The springs of a prosthetic foot need an outer foot that fills a shoe, grips the floor and can be changed at the clinic when worn.

It is a left foot. Datum: the floor under the ankle, x to the rear, y to the inner side, z up, in mm. The lower leaf runs from x = -152 to 48 and is up to 58 wide. Its top is level at z = 18. It is 6 thick, and 9 thick from x = -82 to -56; from there its underside tapers back to 6 thick at x = -92 and x = -5. From it a second leaf curves up to an upright, 45 wide, whose front face is at x = 10; it leaves through the top of your part. The leaves move some 5° against each other, so the part must follow.

The foot is to be about 260 long and under 100 wide. Each step puts up to 1500 N on the ball, around x = -116, or on the heel, around x = 20. Expect wet, sweat and grit. 500 a year.

It has to stretch over a 58 mm leaf and then hold on without screws, so it is a tear-resistant silicone. It is pressed round a last in two parts: the heel part lifts out first, and the forefoot part then draws back along the instep.

Most of the wall is only 2 mm, so it follows the springs. The load goes through solid pads, about 10 mm thick, under ball and heel, where the sole also wears. On the ball pad, 42 x 36 mm with round ends, 1500 N is 1.2 MPa.

The leaf's toe slips into a pocket 17 mm deep and its heel into a groove 12 mm deep. Ribs hold its sides. All are 0.3 mm tight, so the foot does not shuffle in its shell. The ankle opening, 81 x 55 mm, passes the upright with room to move, and stretches for the lower leaf. Its rim is thickened to 3 mm against tearing. Outside, the foot is about 262 mm long and 90 mm wide, with separate toes.

The part in FreeCAD (millimetres):

```python
"""Foot shell."""

import math

import FreeCAD as App
import Part
from FreeCAD import Vector


def sin(degrees):
    return math.sin(math.radians(degrees))


def cos(degrees):
    return math.cos(math.radians(degrees))


SIDES = (-1, 1)
SPRING_W = 45
SOLE_T = 6
SOLE_Z = 12
SOLE_PLAN = ((48, -21, 20), (-40, -24, 150), (-115, -29, 60), (-152, -23, 16), (-152, 29, 16), (-110, 29, 60), (-40, 24, 150), (48, 21, 20))
FOOT_ROWS = ((-179, 26, -179, 19, -4, 24, 2, 2, 0.5, 6), (-173, 31, -173, 12, -22, 34, 2.3, 2.6, 0.5, 10), (-159, 35, -159, 6, -38, 41, 2.4, 3, 0.45, 14), (-140, 41, -140, 3, -45, 43, 2.3, 3.4, 0.4, 16),
             (-118, 47, -112, 1, -46, 44, 2.1, 3.6, 0.36, 15), (-98, 56, -80, 3, -43, 40, 2, 3.6, 0.33, 12), (-80, 67, -45, 5, -39, 35, 2, 3.6, 0.32, 8), (-69, 76, -5, 3, -35, 33, 2.1, 3.4, 0.34, 5),
             (-63, 82, 32, 0, -34, 33, 2.2, 3.2, 0.36, 3), (-60, 85, 55, 5, -34, 34, 2.2, 3, 0.38, 2), (-57, 88, 64, 22, -34, 34, 2.3, 2.8, 0.42, 1), (-53, 92, 60, 52, -33, 33, 2.3, 2.5, 0.46, 0),
             (-49, 97, 53, 86, -33, 33, 2.4, 2.4, 0.5, 0))
TOES = (((-128, 23, 26), 17, (-185, 25, 28), 13), ((-130, 6, 29), 12, (-189, 4, 26), 9), ((-128, -9, 25), 11, (-183, -11, 24), 8), ((-124, -22, 22), 11, (-172, -24, 21), 8), ((-116, -32, 18), 11, (-157, -34, 18), 7))
SHELL_OPENING, RIM_T, RIM_BLEND = (81, 55), 3, 2
SHELL_WALL, BALL_PAD, HEEL_PAD, SIDE_RIBS = 2, (-116, 1, 42, 36), (20, 0, 56, 42), (-122, -8, 20)
TOE_POCKET, TOE_RIB_Y, POCKET_RIB_T, HEEL_GROOVE, SHELL_GRIP = -135, 14, 4, 36, 0.3  # the toe pocket is 17 deep, the heel groove 12


def outline(corners):
    """A face through the corners, with their fillets."""
    points = [Vector(u, v, 0) for u, v, _ in corners]
    arcs = []
    for k, (_, _, radius) in enumerate(corners):
        corner = points[k]
        back = (points[k - 1] - corner).normalize()
        ahead = (points[(k + 1) % len(points)] - corner).normalize()
        half = back.getAngle(ahead) / 2
        reach = radius / math.tan(half)
        middle = (back + ahead).normalize() * (radius / math.sin(half) - radius)
        arcs.append((corner + back * reach, corner + middle, corner + ahead * reach))
    edges = []
    for before, arc in zip(arcs[-1:] + arcs, arcs):
        edges.append(Part.LineSegment(before[2], arc[0]).toShape())
        edges.append(Part.Arc(*arc).toShape())
    return Part.Face(Part.Wire(edges))


def slot(long, broad, height):
    """An upright slot-shaped block, centred on the origin."""
    x, r = (long - broad) / 2, broad / 2
    edges = [
        Part.LineSegment(Vector(-x, -r, 0), Vector(x, -r, 0)).toShape(),
        Part.Arc(Vector(x, -r, 0), Vector(x + r, 0, 0), Vector(x, r, 0)).toShape(),
        Part.LineSegment(Vector(x, r, 0), Vector(-x, r, 0)).toShape(),
        Part.Arc(Vector(-x, r, 0), Vector(-x - r, 0, 0), Vector(-x, -r, 0)).toShape(),
    ]
    return Part.Face(Part.Wire(edges)).extrude(Vector(0, 0, height))


def eased(rows, count):
    """Rows at even steps, on curves through the given ones that never overshoot them."""
    steps = [math.dist(a[:4], b[:4]) for a, b in zip(rows, rows[1:])]
    rates = [[(v - u) / h for u, v in zip(a, b)] for a, b, h in zip(rows, rows[1:], steps)]
    slopes = [rates[0], *([2 * p * q / (p + q) if p * q > 0 else 0 for p, q in zip(a, b)] for a, b in zip(rates, rates[1:])), rates[-1]]
    run, out = [sum(steps[:k]) for k in range(len(steps) + 1)], []
    for i in range(count):
        s = run[-1] * i / (count - 1)
        k = min(sum(1 for r in run if r <= s), len(steps)) - 1
        t, h = (s - run[k]) / steps[k], steps[k]
        out.append([(1 + 2 * t) * (1 - t) ** 2 * a + t * (1 - t) ** 2 * h * p + t * t * (3 - 2 * t) * b + t * t * (t - 1) * h * q
                    for a, b, p, q in zip(rows[k], rows[k + 1], slopes[k], slopes[k + 1])])
    return [(row, out[max(k - 1, 0)], out[min(k + 1, count - 1)]) for k, row in enumerate(out)]


def oval(full_ahead, full_behind, count):
    """Points round a unit section: fullness 2 is an ellipse, 4 nearly square."""
    for k in range(count):
        c, s = cos(360 * k / count), sin(360 * k / count)
        n = full_ahead if c > 0 else full_behind
        r = (abs(c) ** n + abs(s) ** n) ** (-1 / n)
        yield r * c, r * s


def hoop(points):
    curve = Part.BSplineCurve()
    curve.interpolate(Points=points, PeriodicFlag=True, Parameters=[float(k) for k in range(len(points) + 1)])
    return Part.Wire(curve.toShape())


def skin(rings):
    return Part.makeLoft([hoop(points) for points in rings], True, False, False, 8)


MAIN_Z = SOLE_Z + SOLE_T


def last(wall=0):
    """The foot without its toes, or the room a wall's thickness inside it."""
    rings = []
    for row, before, after in eased(FOOT_ROWS, 36)[2 if wall else 0:]:
        outer, inner, full_up, full_down, widest, crest = row[4:]
        top, bottom = Vector(row[0], 0, row[1]), Vector(row[2], 0, row[3])
        rise = (top - bottom).normalize()
        run = [Vector(after[i] - before[i], 0, after[i + 1] - before[i + 1]).normalize() for i in (0, 2)]
        top, bottom = top - rise * (wall / rise.cross(run[0]).Length), bottom + rise * (wall / rise.cross(run[1]).Length)
        rings.append([bottom + (top - bottom) * (widest - u * (widest if u > 0 else 1 - widest)) + Vector(0, (outer + inner + v * (inner - outer - 2 * wall)) / 2 + crest * min(u, 0) ** 2, 0)
                      for u, v in oval(full_down, full_up, 28)])
    return skin(rings)


def toe(root, root_r, tip, tip_r):
    way = Vector(*tip) - Vector(*root)
    taper = math.degrees(math.asin((root_r - tip_r) / way.Length))
    end = Vector(tip_r * cos(taper), 0, way.Length + tip_r * sin(taper))
    crown = Vector(0, 0, way.Length + tip_r)
    halfway = 45 + taper / 2
    middle = Vector(tip_r * cos(halfway), 0, way.Length + tip_r * sin(halfway))
    sides = Part.makePolygon([crown, Vector(0, 0, 0), Vector(root_r / cos(taper), 0, 0), end])
    profile = Part.Face(Part.Wire(sides.Edges + [Part.Arc(end, middle, crown).toShape()]))
    piece = profile.revolve(Vector(0, 0, 0), Vector(0, 0, 1), 360)
    x_dir = way.cross(Vector(0, -1, 0))
    place = App.Placement(Vector(*root), App.Rotation(x_dir, way.cross(x_dir), way, "ZXY"))
    return piece.transformed(place.toMatrix())


def shell_rim(offset=0):
    front, rear = Vector(FOOT_ROWS[-1][0], 0, FOOT_ROWS[-1][1]), Vector(FOOT_ROWS[-1][2], 0, FOOT_ROWS[-1][3])
    x_dir = (rear - front).normalize()
    z_dir = x_dir.cross(Vector(0, 1, 0))
    return App.Placement((front + rear) * 0.5 + z_dir * offset, App.Rotation(x_dir, Vector(0, 1, 0), z_dir, "ZXY"))


def shell_outside():
    foot = last()
    rim = max(foot.Edges, key=lambda e: e.CenterOfMass.z)
    foot = foot.makeFillet(RIM_BLEND, [rim])
    for sizes in TOES:
        foot = foot.fuse(toe(*sizes))
    return foot


def sole_beds():
    """Solid pads under ball and heel, ribs at both sides, a pocket of two notched ribs in the toes and a groove in the heel. The sole spring stretches them all."""
    top, wide = MAIN_Z - SHELL_GRIP, 2 * SPRING_W
    beds = []
    for x, y, long, broad in (BALL_PAD, HEEL_PAD):
        beds.append(slot(long, broad, SOLE_Z).translated(Vector(x, y, 0)))
    for x in SIDE_RIBS:
        beds.append(Part.makeBox(SHELL_WALL, wide, top, Vector(x - SHELL_WALL / 2, -wide / 2, 0)))
    for side in SIDES:
        beds.append(Part.makeBox(SPRING_W, POCKET_RIB_T, SPRING_W, Vector(TOE_POCKET - SPRING_W, side * TOE_RIB_Y - POCKET_RIB_T / 2, 0)))
    beds.append(Part.makeBox(SPRING_W, POCKET_RIB_T, top, Vector(HEEL_GROOVE, -POCKET_RIB_T / 2, 0)))
    beds.append(Part.makeBox(SPRING_W, wide, POCKET_RIB_T, Vector(HEEL_GROOVE, -wide / 2, top)))
    sole = outline(SOLE_PLAN).makeOffset2D(-SHELL_GRIP).extrude(Vector(0, 0, top - SOLE_Z))
    sole = sole.translated(Vector(0, 0, SOLE_Z))
    return beds[0].multiFuse(beds[1:]).cut(sole).removeSplitter()


def shell_room():
    above = Part.makeBox(200, 200, 50, Vector(-100, -100, 0)).transformed(shell_rim(-RIM_T).toMatrix())
    opening = slot(*SHELL_OPENING, 40).transformed(shell_rim(-12).toMatrix())
    return last(SHELL_WALL).cut(above).fuse(opening).cut(sole_beds())


body = shell_outside()
room = shell_room()

result = body.cut(room)
Part.show(result)
```
